Frame for the main filter mesh of a pool cleaner, and the door through which its basket is emptied.

Datum: x from the centre line, y forward from the machine's centre, z from the pool floor.
- It closes the basket's open side at y 65.5. The opening there is x ±128.4, z 29.6 to 267.1. A sponge strip, 5 wide, goes round the edge and is squeezed to 2.
- The foot hooks into two floor slots, 24.6 wide at x ±70.
- Two sliding catches lock the top at z 253. Each needs a guide 12.6 high, a 2.9 screw at x ±100 and a seat for a 5 mm spring, 14 long, that ends at x ±70.
- Blocked mesh pulls it toward the pump with 0.05 bar. Backing is offered by ribs at x ±39.8 (y 55.6 at z 61, 54.9 at their top, z 146), ribs at x ±60 (y 55.6, above z 233) and guides beyond x ±121 (y 58.7 at their foot, 57.9 at their top, z 118).
- 40,000 a year.

Blocked, the panel carries 253 × 233 × 0.005 = 295 N. A free-standing frame would have to be heavy, so this one leans on the backing it is offered.

Ribs 2 thick rise 9.5 from the frame and end at y 56, at most 1.2 before the backing: two uprights at x ±39.8, and a top bar that meets the upper ribs. Beyond x ±119 the ribs drop to 6.2 to pass the guides, which back the edges.

Between them lie six panes of 72.7 × 91.5, about 0.04 m² of mesh. The mesh is welded to the flat side, which faces the dirt, so no rib snags it when the basket is rinsed. Only the rim, 2.5 proud, and two screw bosses above the mesh can still hold some. ABS allows that weld, and injection moulding forms the grid in one shot.

A rim 5 deep stands 2 inside the opening and carries the sponge. Two tongues, 24 wide, hook the foot. The catches' guides and spring seats are moulded on at the top, on the ribbed side. The screw posts rise 2.9 there, and their blind bosses stand 5.5 out of the flat side.

CAD program (CadQuery, mm):

```python
"""Mesh panel."""

import math
import cadquery as cq

WALL = 2.5
DRAFT = 0.6
COVE, ROOT = WALL / 2, 0.8  # radii of the inside corners between walls, and at the roots of ribs
TINY_PILOT = 2.3
TINY_BOSS = 6
TUB = [(27, 187, 133), (100, 187.8, 135), (132, 188.1, 164), (256, 189.4, 165.4)]
FLOOR = TUB[0][0]
BASKET_X = 131
BASKET_BACK = -59
ROOF_R = 222.2
ROOF_Z = 57.4
PANEL_Y, PANE_Z, PANE_X, PANE_BAR = -65.5, (46, 236), 116, 7
PANE_W = (2 * PANE_X - 2 * PANE_BAR) / 3
MULLION_X = (PANE_W + PANE_BAR) / 2
STRIP_W = 5
PANEL_GAP = 2
TONGUES = (-70, 70)
TONGUE_W = 24
PANEL_RIB = 9.5
EDGE_RIB = 6.2
CATCH_BOSS = 8
CATCH_Z = 253
CATCH_X = (70, 131)
CATCH_H = 12
CATCH_SCREW_X = 100
SPRING_D = 5
SPRING_FITTED = 14
FAR = 400


def slope(degrees=DRAFT):
    return math.tan(math.radians(degrees))


def outline(x0, x1, y0, y1, r):
    """A rectangle with round corners."""
    return cq.Sketch().push([((x0 + x1) / 2, (y0 + y1) / 2)]).rect(x1 - x0, y1 - y0).reset().vertices().fillet(r)


def pad(x0, x1, y0, y1, height, draft=DRAFT):
    """A block on the panel's face that has these sizes at its foot and narrows toward its top."""
    return cq.Workplane("XY", origin=((x0 + x1) / 2, (y0 + y1) / 2, 0)).rect(x1 - x0, y1 - y0).extrude(height, taper=draft)


def basket_side(y, depth=0):
    """Half the basket's width there."""
    return BASKET_X - depth - (BASKET_BACK - y) * slope()


def panel_edge(gap, depth):
    """Half width, foot and top of the basket's inside, less the gap, at that depth before the panel's face."""
    y = PANEL_Y - depth
    return basket_side(y, WALL + gap), FLOOR + WALL + gap + (BASKET_BACK - y) * slope(), ROOF_Z + math.sqrt((ROOF_R - WALL - gap) ** 2 - y**2)


def panel_rim(gap, r):
    """A body as deep as the panel's rim, that follows the basket's inside at that gap."""
    rims = []
    for depth in (0, STRIP_W):
        x, foot, top = panel_edge(gap, depth)
        rims.append(outline(-x, x, -top, -foot, r).moved(cq.Location(cq.Vector(0, 0, -depth))))
    return cq.Workplane("XY").placeSketch(*rims).loft(ruled=True)


def panel_hollow():
    x, foot, top = panel_edge(PANEL_GAP + 2, STRIP_W)
    hollow = cq.Workplane("XY", origin=(0, 0, -STRIP_W)).placeSketch(outline(-x, x, -top, -foot, COVE)).extrude(STRIP_W - WALL, taper=1)
    return hollow.faces(">Z").edges().fillet(ROOT)


def make_mesh_panel():
    """Drawn lying flat, its ribbed side up: y here is minus the height above the pool floor, and z counts from the datum's y 65.5 toward the pump.
    Under suction its mullions bear on the ribs at x ±39.8, and its top bar on those at x ±60."""
    h, (half, low, high) = (PANE_Z[1] - PANE_Z[0] - PANE_BAR) / 2, panel_edge(PANEL_GAP, 0)
    seat, edge = CATCH_X[0] - SPRING_FITTED, CATCH_H / 2 + 0.3
    top, foot = -PANE_Z[1] - 3, -PANE_Z[0] + 9
    middle = -sum(PANE_Z) / 2

    panes = cq.Sketch().rarray(PANE_W + PANE_BAR, h + PANE_BAR, 3, 2).rect(PANE_W, h).reset().vertices().fillet(3)
    panel = (
        panel_rim(PANEL_GAP, 1)
        .cut(panel_hollow())
        .cut(cq.Workplane("XY", origin=(0, middle, 0)).placeSketch(panes).extrude(-WALL))
    )

    grid = [pad(1 - half, half - 1, y - 1, y + 1, PANEL_RIB) for y in (top, middle, foot)]
    grid += [pad(s * x - 1, s * x + 1, end, foot + 1, PANEL_RIB) for s in (-1, 1) for x, end in ((MULLION_X, 2 - high), (half - 2, top - 1))]
    for bar in grid:
        panel = panel.union(bar)
    panel = panel.faces().filter(lambda f: f.Center().z > 1).edges("<Z").fillet(ROOT)

    for x in TONGUES:
        panel = panel.union(pad(x - TONGUE_W / 2, x + TONGUE_W / 2, foot, -FLOOR - 0.3, WALL))

    boss_r, boss_h = (TINY_BOSS + 0.4) / 2, CATCH_BOSS - WALL
    boss = cq.Solid.makeCone(boss_r, boss_r - boss_h * slope(1), boss_h, cq.Vector(CATCH_SCREW_X, -CATCH_Z, -WALL), cq.Vector(0, 0, -1))
    ribs = [cq.Workplane(obj=boss)]
    ribs += [
        pad(seat - 2.2, seat, -CATCH_Z - 4.6, -CATCH_Z + 4.6, 6, draft=0),
        cq.Workplane("XY", origin=(CATCH_SCREW_X, -CATCH_Z, 0)).circle(TINY_BOSS / 2).extrude(WALL + 0.4),
    ]
    ribs += [
        pad(a, b, -CATCH_Z + s * y - 0.9, -CATCH_Z + s * y + 0.9, rise)
        for s in (-1, 1)
        for a, b, y, rise in ((seat, seat + 9, SPRING_D / 2 + 1.2, 6), (78, 122, edge + 0.9, WALL))
    ]
    for rib in ribs:
        panel = panel.union(rib).union(rib.mirror("YZ"))

    # here the guides back the panel against the suction
    side = PANE_X + 3 + FAR / 2
    panel = panel.cut(cq.Workplane("XY", origin=(0, 0, EDGE_RIB)).pushPoints([(-side, 0), (side, 0)]).rect(FAR, 2 * FAR).extrude(FAR))

    pilots = (
        cq.Workplane("XY", origin=(0, 0, 1.3 - CATCH_BOSS))
        .pushPoints([(-CATCH_SCREW_X, -CATCH_Z), (CATCH_SCREW_X, -CATCH_Z)])
        .circle(TINY_PILOT / 2)
        .extrude(4 - 1.3 + CATCH_BOSS)
    )
    return panel.cut(pilots)


result = make_mesh_panel()
```
